Two ball screw bearings in a leg must be clamped by their outer rings, sealed from the greasy screw above, and topped by a cushion that stops the leg. Measured up from the upper bearing's face, the Ø72 housing bore gives way at 3 mm to an M75 × 1.5 thread, whose first 3 mm are relieved and which ends at 13 mm; there stand two polyurethane springs of 76 × 46 × 50 mm with a 1 mm disc between them, round a Ø40 screw that takes a 40 × 62 × 7 shaft seal, and at full squeeze the nut comes down to 91 mm. The bearings need 20 kN of clamping, the cushion presses with up to 56 kN, and 180 are needed a year.

One turned piece can clamp, seal and guide. S355 is strong enough and turns well. The clamping face, pilot, thread and seal seat are cut in one chucking, so they run true to each other.

Only the lower face touches the outer rings, so the ring clamps them whatever their width, without shims. About 250 N m gives the 20 kN. Four 5 mm holes take a tubular pin spanner.

The seal sits in a Ø62 recess 8 mm deep, 1 mm clear of the bearing. The 5 mm web above it carries the cushion: 19.5 MPa over an 8 mm overhang gives 19.5 × 8² / 2 × 6 / 5² = 150 MPa.

A Ø46 tube with a 42 mm bore rises from the web, centres the springs and keeps them off the screw. It ends at 89 mm, 2 mm below the nut at full squeeze.

The model, in FreeCAD:

```python
"""Clamp ring. z runs up the leg from its lower joint pin: the upper bearing's face is at z = 216."""

import math
import FreeCAD as App
import Part
from FreeCAD import Vector


def sin(angle):
    return math.sin(math.radians(angle))


def cos(angle):
    return math.cos(math.radians(angle))


def bolt_circle(d, angles):
    return [(d / 2 * cos(a), d / 2 * sin(a)) for a in angles]


THRUST_D = 72
THRUST_W = 19
THRUST_Z = 178
THRUST_TOP = THRUST_Z + 2 * THRUST_W
SCREW_SEAL = (40, 62, 7)  # DIN 3760
WELL_Z = 229
RING_THREAD = 75
RING_Z = 219
SCREW_SEAL_Z, SCREW_WAY_D, RING_TUBE_D, RING_TOP = THRUST_TOP + 1, 42, 46, 305
RING_PINS, RING_PIN_D = bolt_circle(54, (0, 90, 180, 270)), 5  # for a tubular pin spanner
RING_OUTSIDE = [(THRUST_D - 0.1, THRUST_TOP, 0.5), (THRUST_D - 0.1, RING_Z + 1), (RING_THREAD, RING_Z + 2.5), (RING_THREAD, WELL_Z),
                (RING_TUBE_D, WELL_Z), (RING_TUBE_D, RING_TOP, 1)]
RING_INSIDE = [(SCREW_SEAL[1], THRUST_TOP, 0.6), (SCREW_SEAL[1], SCREW_SEAL_Z + SCREW_SEAL[2]), (SCREW_WAY_D, SCREW_SEAL_Z + SCREW_SEAL[2]),
               (SCREW_WAY_D, RING_TOP)]


def contour(corners, inside=False):
    """Points in the XZ plane along a turned outline, with its chamfers."""
    points = [Vector(c[0] / 2, 0, c[1]) for c in corners]
    face = Vector(1 if inside else -1, 0, 0)
    line = []
    for corner, before, here, after in zip(corners, [points[0] + face] + points, points, points[1:] + [points[-1] + face]):
        line += [here + (other - here).normalize() * corner[2] for other in (before, after)] if len(corner) > 2 else [here]
    return line


def section(points):
    return Part.Face(Part.makePolygon(points + points[:1]))


def turned(outside, inside):
    profile = section(contour(outside) + contour(inside, True)[::-1])
    return profile.revolve(Vector(0, 0, 0), Vector(0, 0, 1), 360)


def on_top(points, z):
    return [Vector(x, y, z) for x, y in points]


def holes(places, d, depth):
    return [Part.makeCylinder(d / 2, depth, p - Vector(0, 0, depth)) for p in places]


clamp = turned(RING_OUTSIDE, RING_INSIDE)
for hole in holes(on_top(RING_PINS, WELL_Z), RING_PIN_D, WELL_Z - THRUST_TOP):
    clamp = clamp.cut(hole)

result = clamp
Part.show(result)
```
